Carry a pump motor inside a sealed plastic housing, keep its shaft seals in line, and get its 13 W of heat into the pool water above.

Datum: the motor's front face, up positive.
- Motor: can 48 mm across, 72 mm long, 530 g; pilot 17.5 x 4.5 mm; two M4 threads 29 mm apart; 5 mm shaft.
- Housing lid: ceiling at +4.5, roof at +8.5, with a central hole of 43.9 mm. An O-ring of 48 x 2 mm sits in its ceiling. Four pilots for 2.9 mm screws lie at 32 mm radius, on the diagonals.
- Two shaft seals, 5 x 10 x 4 mm, seat 10 H8, at the wet end.
- The pump deck's underside is at +18.5, and the pump's eye, 29 mm across at its narrowest, opens through it on the axis; leave the water room to flow in below it.
- Inside the housing, stay above -38 and, below -5, within 31 mm radius.

Outside is chlorinated water at up to 3 m depth. 30,000 a year.

Heat settles the material. Through 4 mm of plastic over the lid's 44 mm hole, 13 W would need about 170 K. Aluminium passes it with a few kelvin, and at 30,000 a year die casting gives the whole shape in one shot.

A sleeve 36.5 mm long surrounds the can. Its bore tapers for the core, from 0.15 mm of gap to about 1.2 mm, and heat-conducting adhesive fills that. The heat climbs into a 43.6 mm face that sits in the lid's hole, open to the water.

A 3 mm flange with rounded corners presses on the O-ring and takes the four screws. Above it a 16 mm tower holds both seals one over the other. It stays slim and ends at +17.3, so water can reach the pump.

The motor's screws enter from the wet side, so each has a recess for its own O-ring. The seal seat, the lid's pilot and the O-ring's face are turned in one chucking, which keeps them concentric; for this the casting is centred on a plug in the motor's pilot bore, so that the seals also line up with the shaft. Then the casting is powder-coated against chlorine, with the seal seat and the motor's pilot bore masked: the pilot has only 0.07 mm of play a side, and a usual coat of 0.06 to 0.1 mm would fill it.

The part in build123d (millimetres):

```python
"""Motor mount. Holds the motor and the shaft seals in line, and leads the motor's 13 W to the water at the pump's eye, at about 0.6 K/W.
The motor's front face, the brief's datum, lies at z = 152.5; z points up."""

from math import cos, radians, sin, tan
from build123d import *

DRAFT = tan(radians(1))
CLEAR = {2.2: 2.5, 2.9: 3.2, 3.5: 3.9, 4: 4.5, 4.2: 4.6}  # clearance hole for each screw diameter
UNIT_WALL = 4
LID_ROOF_Z = 161
MOTOR_D = 48
MOTOR_Z = 152.5
MOTOR_PILOT = (17.5, 4.5)
MOTOR_SCREW_X = 14.5
SHAFT_D = 5
SEAL = (5, 10, 4)
MOUNT_HALF = 29
MOUNT_CORNER = 13
MOUNT_T = 3
MOUNT_SCREW_R = 32
MOUNT_FACE_R, MOUNT_FACE_Z, MOUNT_SLEEVE_Z, MOUNT_WALL = 21.8, 158.5, 116, 2.4  # its wetted face, and its sleeve round the can
SCREW_SEAT = (7, 0.9)


def polar(r, bearing):
    """The point r from the axis; bearings count from -y toward +x."""
    return r * sin(radians(bearing)), -r * cos(radians(bearing))


def ring_of(r, first, count):
    return [polar(r, first + 360 * k / count) for k in range(count)]


def outline(points, z=0, grow=0):
    """A face through corners (x, y) or (x, y, radius), offset outward by grow."""
    spots = [Vector(p[0], p[1], z) for p in points]
    hand = 1 if sum(a.cross(b).Z for a, b in zip(spots, spots[1:] + spots[:1])) > 0 else -1
    corners = []
    for k, (p, here) in enumerate(zip(points, spots)):
        come, go = (here - spots[k - 1]).normalized(), (spots[(k + 1) % len(spots)] - here).normalized()
        out = (come + go).cross(Vector(0, 0, hand)) / (1 + come.dot(go))
        here, bulge = here + out * grow, 1 if come.cross(go).Z * hand > 0 else -1
        if len(p) == 2:
            corners.append([here])
            continue
        radius = max(p[2] + bulge * grow, 0.2)
        back = radius * tan(radians(come.get_angle(go)) / 2)
        corners.append([here - come * back, here - (out - out.normalized()) * radius * bulge, here + go * back])
    edges = []
    for corner, following in zip(corners, corners[1:] + corners[:1]):
        edges += [Edge.make_three_point_arc(*corner)] if len(corner) == 3 else []
        edges.append(Edge.make_line(corner[-1], following[0]))
    return Face(Wire(edges))


def oblong(x0, x1, y0, y1, radius=0):
    return [(x, y, radius)[: 3 if radius else 2] for x, y in [(x0, y0), (x1, y0), (x1, y1), (x0, y1)]]


def turn(profile, mode=Mode.ADD):
    """Revolves a profile of (r, z) corners about Z."""
    revolve(Plane.XZ * outline(profile), Axis.Z, mode=mode)


def wall(points, z0, z1, draft=DRAFT, grow=0, mode=Mode.ADD):
    """A drafted extrusion, true to its outline at z0 and narrower toward z1 (wider, if the draft is negative)."""
    add(Solid.make_loft([outline(points, z, grow - draft * abs(z - z0)).outer_wire() for z in (z0, z1)], True), mode=mode)


def pin(d, z0, z1, draft=DRAFT, mode=Mode.ADD):
    """A boss or cored hole of diameter d at z0, narrower toward z1 (wider, if the draft is negative)."""
    base, high = Plane((0, 0, z0), x_dir=(1, 0, 0), z_dir=(0, 0, z1 - z0)), abs(z1 - z0)
    add(Solid.make_cone(d / 2, d / 2 - draft * high, high, base) if draft else Solid.make_cylinder(d / 2, high, base), mode=mode)


def bore(d, z0, z1, draft=0):
    pin(d, z0, z1, draft, Mode.SUBTRACT)


MOUNT_SCREWS = ring_of(MOUNT_SCREW_R, 45, 4)
LID_CEILING = LID_ROOF_Z - UNIT_WALL
SEAL_TOP = LID_ROOF_Z + 2 * SEAL[2]
MOTOR_SCREWS = [(s * MOTOR_SCREW_X, 0) for s in (1, -1)]
SLEEVE_BORE = [(MOTOR_D / 2 + 0.15, MOTOR_Z), (MOTOR_D / 2 + 0.15 + 1.6 * DRAFT * (MOTOR_Z - MOUNT_SLEEVE_Z), MOUNT_SLEEVE_Z)]

flange, tower, seat, pilot = LID_CEILING - MOUNT_T, SEAL[1] / 2 + 3, SEAL[1] / 2, MOTOR_PILOT[0] / 2 + 0.07
sleeve, boss = SLEEVE_BORE[1][0] + MOUNT_WALL, MOTOR_Z + MOTOR_PILOT[1] + 0.4
root = sleeve + DRAFT * (flange - MOUNT_SLEEVE_Z)
with BuildPart() as mount:
    wall(oblong(-MOUNT_HALF, MOUNT_HALF, -MOUNT_HALF, MOUNT_HALF, MOUNT_CORNER), flange, LID_CEILING, 3 * DRAFT)
    turn([(0, MOUNT_SLEEVE_Z), (sleeve, MOUNT_SLEEVE_Z), (root, flange, 0.55), (root + 0.6, flange), (root, flange + 1), (0, flange + 1)])
    turn([(0, flange + 2), (MOUNT_FACE_R + 1, flange + 2), (MOUNT_FACE_R + 1, LID_CEILING), (MOUNT_FACE_R, LID_CEILING, 0.5), (MOUNT_FACE_R, MOUNT_FACE_Z - 0.4), (MOUNT_FACE_R - 0.4, MOUNT_FACE_Z), (tower + 2.3, MOUNT_FACE_Z), (tower + 0.3, LID_ROOF_Z, 2),
          (tower, SEAL_TOP + 0.8), (0, SEAL_TOP + 0.8)])
    turn([(0, MOUNT_SLEEVE_Z), SLEEVE_BORE[1], (*SLEEVE_BORE[0], 0.8), (pilot + 0.75, MOTOR_Z), (pilot + 0.25, MOTOR_Z + 0.5), (pilot, boss, 0.6), (SHAFT_D / 2 + 1.3, boss),
          (SHAFT_D / 2 + 1, LID_ROOF_Z), (seat, LID_ROOF_Z, 0.3), (seat, SEAL_TOP), (seat + 0.4, SEAL_TOP + 0.8), (0, SEAL_TOP + 0.8)], Mode.SUBTRACT)
    with Locations(*MOTOR_SCREWS):
        bore(CLEAR[4], MOUNT_FACE_Z, MOTOR_Z, -3 * DRAFT)
        bore(SCREW_SEAT[0], MOUNT_FACE_Z - SCREW_SEAT[1], MOUNT_FACE_Z, -3 * DRAFT)
    with Locations(*MOUNT_SCREWS):
        bore(CLEAR[2.9], flange, LID_CEILING, -3 * DRAFT)

result = mount.part
```
